Design the drawer tub of a robot vacuum and mop: 250 mL of water and 200 mL of dust, kept apart. In mm: x left from the centreline, y rearward from the axle, z from the floor.

- Bay: floor z 20, width 143.7 there and 144.7 at z 67; stops at y 33. A fascia joins at y 148.
- Clear polycarbonate lids sit at z 66.9; the dust lid's skirt reaches down to z 63.7. The dust lid's sprung loop, 8.4 wide, catches in front at x 52, z 54.
- Front: air inlet 74 × 19 at x 0, z 38.5, with foam gasket outside and a rubber flap 74 × 22 × 1 glued inside by its top edge, z 29 to 51; valve for an 8 mm hole at x −62.5, z 28.5.
- Left: air duct 42 × 11 at y 70, z 59. Its face slants 5° inward toward the front, with 2 mm for 3 mm foam.
- Filters ahead of the duct: a 20 mm stack, up to 62.5 wide.
- Magnet 6 × 3 underneath at (−63, 60).

Suction 5 kPa, contents 0.4 kg, 60,000 a year.

Dust has to lie between the front inlet and the left outlet, so the water takes what remains: an L along the right side and the rear. It holds about 300 mL under its lid. The dust chamber holds about 240 mL ahead of the filters.

Polycarbonate takes knocks well and shows its contents. A smoked tint lets it absorb a laser shone through the clear tank lid, which welds the tank tight along every wall. Walls are about 2.5 mm, but draft thickens the two between dust and water to 3.4 mm at their feet. The floor is 3 mm; 5 kPa puts about 1 MPa in the floor.

The left wall slants by 5° like the duct. The foam is squeezed by about 1 mm, so it rubs only over the last 11 mm of travel.

The inlet is cut to 69 × 14 mm, which leaves a flat land for the flap to close on. Its sill stands 8.5 mm above the floor and holds back only the first 47 mL or so; 200 mL of dust lies about 35 mm deep, above the inlet's top, so it is the flap that keeps it in. Upright guides, 20 mm apart, hold the filters. A small ramped lug takes the lid's loop, and a blind pocket takes the magnet without piercing the tank. Slides form the flat front and rear and the outlet.

The part in FreeCAD (millimetres):

```python
"""Bin."""

import FreeCAD as App
import Part
from FreeCAD import Vector
from math import radians, tan

DRAFT = 0.6
WALL, THICK_WALL = 2.4, 3
GLUE = 0.15  # play of a glued seat
BODY_R = 171
FLOOR = 20
THROAT_HALF = 37
THROAT_LO = 24
THROAT_TOP = 43
THROAT_RISE = 5
BIN_HALF, BIN_FRONT, BIN_REAR, BIN_LO, BIN_TOP, BIN_WALL = 72.1, 33, 148, FLOOR + 0.05, 66.9, 2.5
DUST_RIGHT = -50
DUST_REAR = 99
LID_SKIRT_Z = 63.7
BIN_TAPER = 5  # degrees; the outlet's side closes on the duct's gasket only in the last 11 mm
LID_CATCH_X = 52
LID_CATCH_Z = 54
FILTER_X = 39.5
MESH_T = 2
SPONGE_GAP = 4
FILTER_T = 14
OUTLET_Y, OUTLET_Z, OUTLET_W, OUTLET_H = 70, 59, 42, 11
VALVE_X = -62.5
VALVE_Z = 28.5
VALVE_D = 8
HALL_SENSORS = [(-63, 60), (-40, 60)]
MAGNET_D = 6
MAGNET_H = 3
ACROSS, LENGTHWISE = Vector(1, 0, 0), Vector(0, 1, 0)


def rect(x0, x1, y0, y1):
    return [(x0, y0), (x1, y0), (x1, y1), (x0, y1)]


def shape(points, z, r=0, inset=0):
    """A counterclockwise polygon with its corners rounded, drawn in by inset."""
    corners = [Vector(x, y, z) for x, y in points]
    sharp, arcs = [], []
    for i, corner in enumerate(corners):
        u = (corner - corners[i - 1]).normalize()
        v = (corners[(i + 1) % len(corners)] - corner).normalize()
        n1, n2 = Vector(-u.y, u.x, 0), Vector(-v.y, v.x, 0)
        mitre = (n1 + n2) * (1 / (1 + n1.dot(n2)))
        sharp.append(corner + mitre * inset)
        side = 1 if u.cross(v).z > 0 else -1  # -1 at an inward corner
        centre = corner + mitre * (side * r)
        reach = inset - side * r
        arcs.append([centre + n * reach for n in (n1, (n1 + n2).normalize(), n2)])
    if not r:
        return Part.makePolygon(sharp + sharp[:1])
    edges = []
    for i, arc in enumerate(arcs):
        edges.append(Part.Arc(*arc).toShape())
        edges.append(Part.LineSegment(arc[2], arcs[(i + 1) % len(arcs)][0]).toShape())
    return Part.Wire(edges)


def rise(points, start, end, r=0):
    """A drafted solid, full size at start and narrower at end."""
    inset = abs(end - start) * tan(radians(DRAFT))
    return Part.makeLoft([shape(points, start, r), shape(points, end, r, inset)], True, True)


def rounded(box, r, axis):
    """A box with its edges along axis rounded."""
    return box.makeFillet(r, [e for e in box.Edges if abs(e.Curve.Direction.dot(axis)) > 0.9])


FAR = BODY_R + 10

BIN_INNER = BIN_HALF - BIN_WALL
DUST_FRONT, BIN_FLOOR = BIN_FRONT + BIN_WALL - 0.2, BIN_LO + THICK_WALL
TANK = [(-BIN_INNER, DUST_FRONT), (DUST_RIGHT - BIN_WALL, DUST_FRONT), (DUST_RIGHT - BIN_WALL, DUST_REAR + BIN_WALL), (BIN_INNER, DUST_REAR + BIN_WALL), (BIN_INNER, BIN_REAR - WALL), (-BIN_INNER, BIN_REAR - WALL)]
FILTER_END = FILTER_X + MESH_T + SPONGE_GAP + FILTER_T  # the sponge is squeezed, and holds all three filters in their guides


def tapered(x, y):
    """A point on the line through x that follows the bin's outlet side."""
    return x - (DUST_REAR - y) * tan(radians(BIN_TAPER)), y


dust_corners = [(DUST_RIGHT, DUST_FRONT), tapered(BIN_INNER, DUST_FRONT), tapered(BIN_INNER, DUST_REAR), (DUST_RIGHT, DUST_REAR)]

outline = [(-BIN_HALF, BIN_FRONT - 0.6), tapered(BIN_HALF, BIN_FRONT - 0.6), (BIN_HALF, DUST_REAR), (BIN_HALF, BIN_REAR + 0.6), (-BIN_HALF, BIN_REAR + 0.6)]
tub = rise(outline, BIN_TOP, BIN_LO, 3)
tub = tub.common(Part.makeBox(2 * FAR, BIN_REAR - BIN_FRONT, BIN_TOP - BIN_LO, Vector(-FAR, BIN_FRONT, BIN_LO)))
for pocket in (dust_corners, TANK):
    tub = tub.cut(rise(pocket, BIN_TOP, BIN_FLOOR, 1.5))

guides = [
    rise(rect(x0, x1, y0, y1), BIN_FLOOR, LID_SKIRT_Z - 0.3)
    for x0, x1 in ((FILTER_X - 2.2, FILTER_X), (FILTER_END, FILTER_END + 2.2))
    for y0, y1 in ((DUST_FRONT - 1, DUST_FRONT + 5), (DUST_REAR - 5, DUST_REAR + 1))
]
tub = tub.multiFuse(guides).removeSplitter()

front_depth = DUST_FRONT + 1 - BIN_FRONT
throat_half = THROAT_HALF - 2.5
throat = Part.makeBox(2 * throat_half, front_depth, THROAT_TOP - THROAT_LO - 5, Vector(-throat_half, BIN_FRONT, THROAT_LO + THROAT_RISE + 2.5))
tub = tub.cut(rounded(throat, 2.5, LENGTHWISE))
tub = tub.cut(Part.makeCylinder(VALVE_D / 2, front_depth, Vector(VALVE_X, BIN_FRONT, VALVE_Z), LENGTHWISE))

outlet = Part.makeBox(BIN_HALF - FILTER_END - 3, OUTLET_W, OUTLET_H, Vector(FILTER_END + 3, OUTLET_Y - OUTLET_W / 2, OUTLET_Z - OUTLET_H / 2))
tub = tub.cut(rounded(outlet, 2, ACROSS))

lug = [(BIN_FRONT, LID_CATCH_Z), (BIN_FRONT - 0.9, LID_CATCH_Z), (BIN_FRONT - 0.9, LID_CATCH_Z + 0.8), (BIN_FRONT, LID_CATCH_Z + 3)]
lug_face = Part.Face(Part.makePolygon([Vector(LID_CATCH_X - 4, y, z) for y, z in lug + lug[:1]]))
tub = tub.fuse(lug_face.extrude(ACROSS * 8))  # for the lid's catch

sensor_x, sensor_y = HALL_SENSORS[0]
tub = tub.fuse(Part.makeCylinder(9.6 / 2, 1.6, Vector(sensor_x, sensor_y, BIN_FLOOR))).removeSplitter()
tub = tub.cut(Part.makeCylinder((MAGNET_D + GLUE) / 2, MAGNET_H, Vector(sensor_x, sensor_y, BIN_LO)))

result = tub.removeSplitter()
Part.show(result)
```
